- Carries the tyre of a driven wheel on an indoor service robot. 2,000 a year.
- Datum: the outer face of the outboard wheel bearing, on the axle, with + pointing away from the robot.
- Shaft: 12 mm, with two flats 10 mm apart, from 0 to +13. Its end has an M5 thread for a screw and a 15 mm washer.
- The bearing's inner ring is 17 mm across. The bearing is 8 mm wide and lies from -8 to 0.
- Fixed bearing housing: 36 mm outside, ending at +3. A retaining ring in its mouth leaves 19.8 mm free. Screw heads on its flange reach -18.
- Tyre: rubber, 96 mm outside and about 6 mm thick, from -15 to +9. It must neither creep round nor walk off.
- Torque 1.2 N·m, 3 N·m peak. Wheel load up to 65 N.
- Carpet fibres must be kept from the bearings.

At 2,000 a year an aluminium mould pays, and glass-filled nylon is stiff enough for a thin wheel. The web is 2.8 mm thick and sits at the outer end, so the hub is a dish over the housing. That shields the bearings and puts the tyre's middle within 1 mm of the outer bearing's.

The 16.6 mm boss passes the retaining ring and rests on the inner ring alone. It ends 0.3 mm beyond the shaft, so the washer clamps the hub. The flats take the torque: 3,000 / (13 x 3.3² x 2/3) = 32 MPa at their edges.

Eight ribs, 6 mm high, stiffen the web. They start 18.5 mm from the axis because they overlap the end of the 18 mm radius housing.

Twenty-four teeth stand 2.5 mm out of the rim, and the tyre is moulded over them. They lock it both round and along the axle. They start at the parting plane in the rim's middle, so one mould half forms them.

The part in CadQuery (millimetres):

```python
"""Wheel hub. The axle is z, + away from the robot; the brief's datum, the bearing's outer face, is at z = 27."""

import cadquery as cq

DRAFT = 1
CRADLE_T = 6
TRACK, WHEEL_D, WHEEL_W, TYRE_T = 294, 96, 24, 6
MOTOR_X = 117
HOUSING_X = MOTOR_X + CRADLE_T
WHEEL_SEAT_Z, WHEEL_SHAFT_END, WHEEL_FLATS = 27, 40, 10

RIM_R, RIM_START = WHEEL_D / 2 - TYRE_T, TRACK / 2 - WHEEL_W / 2 - HOUSING_X
RIM_END, RIM_MIDDLE, HUB_END = RIM_START + WHEEL_W, RIM_START + WHEEL_W / 2, WHEEL_SHAFT_END + 0.3
RIM_KEYS, RIM_KEY = 24, (2.5, 5.5, 2.4)  # teeth round the rim, which the tyre is moulded over: height, length and thickness

web = RIM_END - 2.8
hub = (
    cq.Workplane("XZ")
    .polyline([(0, WHEEL_SEAT_Z), (8.3, WHEEL_SEAT_Z), (8.45, web), (RIM_R - 2.8, web), (RIM_R - 2.5, RIM_START), (RIM_R - 0.2, RIM_START), (RIM_R, RIM_MIDDLE),
               (RIM_R - 0.2, RIM_END), (8.45, RIM_END), (8.3, HUB_END), (0, HUB_END)])
    .close()
    .revolve(360, (0, 0), (0, 1))
)
keys = (
    cq.Workplane("XY")
    .workplane(offset=RIM_MIDDLE)
    .polarArray(RIM_R + RIM_KEY[0] / 2 - 0.5, 0, 360, RIM_KEYS)
    .rect(RIM_KEY[0] + 1, RIM_KEY[1])
    .extrude(RIM_KEY[2])
    .edges("|Z")
    .fillet(0.5)
)
ribs = (
    cq.Workplane("XY")
    .workplane(offset=web)
    .polarArray(RIM_R - 12.5, 0, 360, 8)
    .rect(22, 1.8)
    .extrude(-6, taper=DRAFT)
)
bore = (
    cq.Workplane("XY")
    .circle(6.03)
    .extrude(HUB_END)
    .intersect(cq.Workplane("XY").rect(14, WHEEL_FLATS + 0.06).extrude(HUB_END))
)

result = hub.union(keys).union(ribs).cut(bore)
```
